This is the upper of two hinged levers that press a wire cap home in a network socket when finger and thumb squeeze them. Datum: middle of the socket's front face, y rearward, z up, mm.

Hinge axis: y 14.7, z 8.55. The body has a bore of 2.5 at |x| 5.9 to 7.25 on each side, open upward by 1.85. A groove 1.6 wide, its floor at z 7.85, joins them, with a nib reaching y 14.4. Stops on the body's sides, |x| 7.25 to 8.6, end at y 13.2 from z 5.8 down to 3.4, then slope back to y 15.3 at z 2.1 and run straight down to z 0. Behind the hinge stands a tongue 11.6 wide, y 16.7 to 17.9, its top at z 9.3; your roof must clear it.

The cap is 14.2 wide and z ±8.2. Its back ends at y 23.3 and starts 2.2 further back; a collar, 11.4 across, runs to y 26.3. Your share of its force is 80 N.

The lower lever meets yours at z 0. Its two sprung noses (|x| 5.9 to 7.4, y 30.9 to 33.3, underside z 6.05) must catch on yours and let go when pinched inward. They sit on lugs that rise behind your side walls, |x| 6.8 to 8.6, y 32.6 to 34.4; below z 2.2 the lugs' fronts slope forward to y 30.4 at z 0. From z 5.4 to 8.7 their heads reach in to |x| 5.6.

A cable up to 9 across runs along the axis, tied on with a 2.5 tie, and pulls 50 N. Fingers press 80 N. V-0; 1,000,000 a year; stay within y 45.

The lever must turn a light squeeze into 80 N on the cap, hold shut and take the cable's pull. I mould it in PC-ABS V-0, in two halves pulled square to its back, with a 1.2 roof and 1.1 side walls.

The rear edge lies 17.6 behind the hinge. Press blocks 1.2 thick meet the cap at y 23.3, and a bar between them clears the collar by 0.2. Webs back the bar.

The hinge is a 1.2 rod, slender enough to bow past the nib, between 2.3 knuckles. Their flats, 1.7 apart, pass the 1.85 openings only with the lever open.

Ledges with their tops at z 5.9 reach in to |x| 6.75, so the noses catch by 0.65. The pockets above are open downward, and their inner walls stop the pinched noses.

The cable lies under a cradle with a 9.2 bore. Behind the wing's back it has 5.1 of length for the tie, then a rim 0.8 high that keeps the tie on. As the lower lever opens, its pinched lugs swing back along the flanks as far as the rim and would meet the tie anywhere on them, so the tie goes on once both levers are shut and is cut before they open.

CAD program (FreeCAD, mm):

```python
"""Upper wing."""

import math

import FreeCAD as App
import Part
from FreeCAD import Vector

DRAFT = 0.5
WALL, EDGE_R = 1.2, 0.3
PLAY = 0.1
HOUSING_L = 16.6
STOP_Z = 5.8
STOP_GAP_Z = 3.4
STOP_BACK = 13.2
BRIDGE_BACK = 15.3
BRIDGE_Z = 2.1
HINGE_Y, HINGE_Z, ROD_D, ROD_L, KNUCKLE_TOP = 14.7, 8.55, 1.2, 12, 0.9
KNUCKLE_D = 2.3
KNUCKLE_BOTTOM = 0.8
WING_X, WING_Z, WING_SIDE, WING_BACK, WING_CHAMFER = 8.6, 10, 1.1, 32.3, 1.9
WING_FRONT, WING_NOTCH, WING_INSIDE = STOP_BACK + 2 * PLAY, BRIDGE_BACK + 2 * PLAY, WING_X - WING_SIDE
SLOT_BACK, POCKET_X, POCKET_Y, SLIT_X = 17.7, 5, 29.5, 5.5
GRIP_Y, GRIP_PITCH, GRIP_L, GRIP_W, GRIP_H = 23.7, 2.1, 13.6, 0.7, 0.15
CRADLE_Z, CRADLE_R, CRADLE_FOOT, RIM_R, RIM_T, LENGTH = 1.7, 4.3, 3, 5.1, 1.1, 38.5
LUG_Y = 32.6
LUG_KNEE = 2.2
FLANK_X = 4.4
LEDGE_X = 6.75
LEDGE_Y = 30.8
LEDGE_Z = 5.9
LEDGE_H = 2.8
BLOCK_X = 5.9
BLOCK_T = 1.2
BLOCK_TIP = 0.5
CABLE_D = 9
BORE_R = CABLE_D / 2 + PLAY
TOWER_TOP = 22.1
TONGUE_Z = 9.3
COLLAR_H = 3
CAP_BACK, COLLAR_R = TOWER_TOP + WALL, CABLE_D / 2 + WALL
SIDEWAYS, FORWARD = Vector(1, 0, 0), Vector(0, -1, 0)
UP, DOWN = Vector(0, 0, 1), Vector(0, 0, -1)


def span(size, middle=0):
    return middle - size / 2, middle + size / 2


def block(x, y, z, narrows=None):
    """A box between the limits x, y and z, drafted so that it narrows in the direction given."""
    (x0, x1), (y0, y1), (z0, z1) = x, y, z
    depth, height = y1 - y0, z1 - z0
    if narrows is None:
        return Part.makeBox(x1 - x0, depth, height, Vector(x0, y0, z0))
    inset = height * math.tan(math.radians(DRAFT))
    # A wedge narrows along its y axis, so it is stood up or turned down
    wedge = Part.makeWedge(
        x0, 0, -depth / 2, -depth / 2 + inset, x0 + inset,
        x1, height, depth / 2, depth / 2 - inset, x1 - inset,
    )
    angle, foot = (-90, z1) if narrows == DOWN else (90, z0)
    return wedge.rotated(Vector(0, 0, 0), SIDEWAYS, angle).translated(Vector(0, (y0 + y1) / 2, foot))


def prism(x, points):
    """A profile of (y, z) points, extruded between the limits x."""
    corners = [Vector(x[0], y, z) for y, z in points]
    return Part.Face(Part.makePolygon(corners + corners[:1])).extrude(Vector(x[1] - x[0], 0, 0))


def round_corner(shape, y, z, radius):
    """Fillet the edge that runs along x through y and z."""
    edges = [
        edge for edge in shape.Edges
        if all(math.hypot(v.Y - y, v.Z - z) < 1e-4 for v in edge.Vertexes)
    ]
    return shape.makeFillet(radius, edges)


def pair(shape):
    # mirror() applies a shape's own placement twice, so the shape goes into a compound, which has none
    return shape.fuse(Part.Compound([shape]).mirror(Vector(0, 0, 0), SIDEWAYS))


def wing_room():
    """The hollow of a wing, with the slot at its hinge and two slits that free the side walls from the back."""
    roof, back, corner = WING_Z - WALL, WING_BACK - WALL, WING_CHAMFER - WALL / 2
    room = prism(span(2 * WING_INSIDE), [
        (STOP_BACK, 0), (STOP_BACK, WING_Z), (SLOT_BACK, WING_Z), (SLOT_BACK, TONGUE_Z + 2 * PLAY), (SLOT_BACK + WALL, roof),
        (back - corner, roof), (back, roof - corner), (back + PLAY, 0),
    ])
    room = room.fuse(pair(block((SLIT_X, WING_X), (POCKET_Y, LUG_Y + PLAY), (0, WING_Z), UP)))
    return room.common(block(span(2 * WING_INSIDE), (0, LENGTH), (0, WING_Z), UP))


def wing_shell(shoulder, corner):
    """What both wings share, drawn as the upper one; shoulder is the height of the side walls at the hinge, corner their radius there."""
    ramp = [(WING_NOTCH, shoulder), (HOUSING_L, WING_Z)] if shoulder < WING_Z else []
    wing = prism(span(2 * WING_X), [
        (WING_NOTCH, 0), (WING_NOTCH, BRIDGE_Z + PLAY), (WING_FRONT, STOP_GAP_Z + PLAY), (WING_FRONT + 2 * PLAY, shoulder), *ramp,
        (WING_BACK - WING_CHAMFER, WING_Z), (WING_BACK, WING_Z - WING_CHAMFER), (WING_BACK + PLAY, 0),
    ])
    wing = round_corner(wing, WING_FRONT + 2 * PLAY, shoulder, corner)
    wing = wing.common(block(span(2 * WING_X), (0, LENGTH), (0, WING_Z + 1), UP))

    def on_brow(edge):
        middle = edge.CenterOfMass
        return abs(middle.x) > WING_INSIDE and middle.y < POCKET_Y and middle.z > STOP_Z

    wing = wing.makeFillet(EDGE_R, [edge for edge in wing.Edges if on_brow(edge)]).cut(wing_room())

    # Hinge rod between two flatted knuckles
    rod = Part.makeCylinder(ROD_D / 2, ROD_L, Vector(-ROD_L / 2, HINGE_Y, HINGE_Z), SIDEWAYS)
    knuckle = Part.makeCylinder(KNUCKLE_D / 2, WING_INSIDE - ROD_L / 2, Vector(ROD_L / 2, HINGE_Y, HINGE_Z), SIDEWAYS)
    knuckle = knuckle.common(
        block((0, WING_X), span(2 * KNUCKLE_D, HINGE_Y), (HINGE_Z - KNUCKLE_BOTTOM, HINGE_Z + KNUCKLE_TOP))
    )
    wing = wing.fuse(rod).fuse(pair(knuckle))

    # Grip ribs
    foot, top, straight = GRIP_W / 2, GRIP_W / 2 - GRIP_H, GRIP_L - GRIP_W
    grip_end = Part.makeCone(foot, top, GRIP_H, Vector(0, 0, 0), UP, 180)
    grip_end = grip_end.rotated(Vector(0, 0, 0), UP, -90).translated(Vector(straight / 2, 0, 0))
    grip = prism(span(straight), [(-foot, 0), (foot, 0), (top, GRIP_H), (-top, GRIP_H)]).fuse(pair(grip_end))
    for y in (GRIP_Y - GRIP_PITCH, GRIP_Y, GRIP_Y + GRIP_PITCH):
        wing = wing.fuse(grip.translated(Vector(0, y, WING_Z)))

    # Ribs that hold the side walls square and meet the other wing's on the seam
    wing = wing.fuse(pair(block((BORE_R, WING_INSIDE + EDGE_R), (POCKET_Y - WALL, POCKET_Y), (0, WING_Z - WALL), DOWN)))

    # Press blocks, and between them a bar that bears on the cap's back just above its collar
    press, bar = (CAP_BACK, CAP_BACK + BLOCK_T), COLLAR_R + 2 * PLAY
    wing = wing.fuse(pair(block((BLOCK_X, WING_INSIDE + EDGE_R), press, (BLOCK_TIP, WING_Z - WALL), DOWN)))
    wing = wing.fuse(block(span(2 * WING_INSIDE), press, (bar, WING_Z - WALL), DOWN))

    # Webs that back the bar and carry the cable's pull to the ribs
    web = prism((POCKET_X - WALL, POCKET_X), [
        (WING_BACK - 1, CRADLE_FOOT), (WING_BACK - 1, WING_Z - WALL), (POCKET_Y, WING_Z - 1), (press[1] - PLAY, WING_Z - 1), (press[1] - PLAY, bar),
        (CAP_BACK + COLLAR_H, bar), (POCKET_Y - WALL, CRADLE_FOOT),
    ])
    web = web.common(block((POCKET_X - WALL, POCKET_X - PLAY / 2), (0, LENGTH), (0, WING_Z), DOWN))
    return wing.fuse(pair(web)).cut(cable_way())


def cable_way():
    return Part.makeCylinder(BORE_R, LENGTH - POCKET_Y, Vector(0, LENGTH, 0), FORWARD)


def catch_pockets():
    """Pockets in the upper wing, open downward so that the lugs' noses swing out of them. Their inner walls stop the pinched lugs."""
    return pair(block((POCKET_X, WING_INSIDE - PLAY), (POCKET_Y, LUG_Y), (0, WING_Z), DOWN))


rim = Part.makeCylinder(RIM_R, RIM_T, Vector(0, LENGTH, CRADLE_Z), FORWARD)
rim = rim.makeFillet(EDGE_R, [edge for edge in rim.Edges if isinstance(edge.Curve, Part.Circle)])
neck = Part.makeCylinder(CRADLE_R, LENGTH - RIM_T - (WING_BACK - 1), Vector(0, LENGTH - RIM_T, CRADLE_Z), FORWARD)
cradle = neck.fuse(rim)
# Flat flanks, along which the pinched lugs slide while the wings open
cradle = cradle.fuse(block(span(2 * FLANK_X), (WING_BACK - 1, LENGTH - EDGE_R), (CRADLE_FOOT, CRADLE_FOOT + WALL)))
cradle = cradle.common(block(span(2 * FLANK_X), (0, LENGTH), (CRADLE_FOOT, WING_Z)))
cradle = cradle.cut(cable_way())

# Catch ledge, with a lead-in from below
ledge = Part.Face(Part.makePolygon([
    Vector(WING_INSIDE, LEDGE_Y, LEDGE_Z),
    Vector(LEDGE_X, LEDGE_Y, LEDGE_Z),
    Vector(LEDGE_X, LEDGE_Y, LEDGE_Z - 0.6),
    Vector(WING_INSIDE, LEDGE_Y, LEDGE_Z - LEDGE_H),
    Vector(WING_INSIDE, LEDGE_Y, LEDGE_Z),
])).extrude(Vector(0, WING_BACK - LEDGE_Y, 0))

wing = wing_shell(HINGE_Z + KNUCKLE_TOP, 0.4)
wing = wing.cut(catch_pockets())
wing = wing.cut(block(span(2 * SLIT_X), (POCKET_Y, LUG_Y), (0, CRADLE_FOOT)))

# Relief for the lower wing's lugs, rounded so that it slides past their heads if the lower wing shuts first
knee_z = WING_BACK - LUG_Y + LUG_KNEE + PLAY
relief = prism((LEDGE_X, LEDGE_X + WING_X), [
    (LUG_Y - LUG_KNEE - PLAY, 0), (WING_BACK, knee_z), (WING_BACK + PLAY, LEDGE_Z), (LENGTH, LEDGE_Z), (LENGTH, 0),
])
relief = round_corner(relief, WING_BACK, knee_z, 3)
wing = wing.cut(pair(relief)).fuse(pair(ledge))

# Cable cradle, whose rim keeps the tie on
wing = wing.fuse(cradle)

result = wing.removeSplitter()
Part.show(result)
```
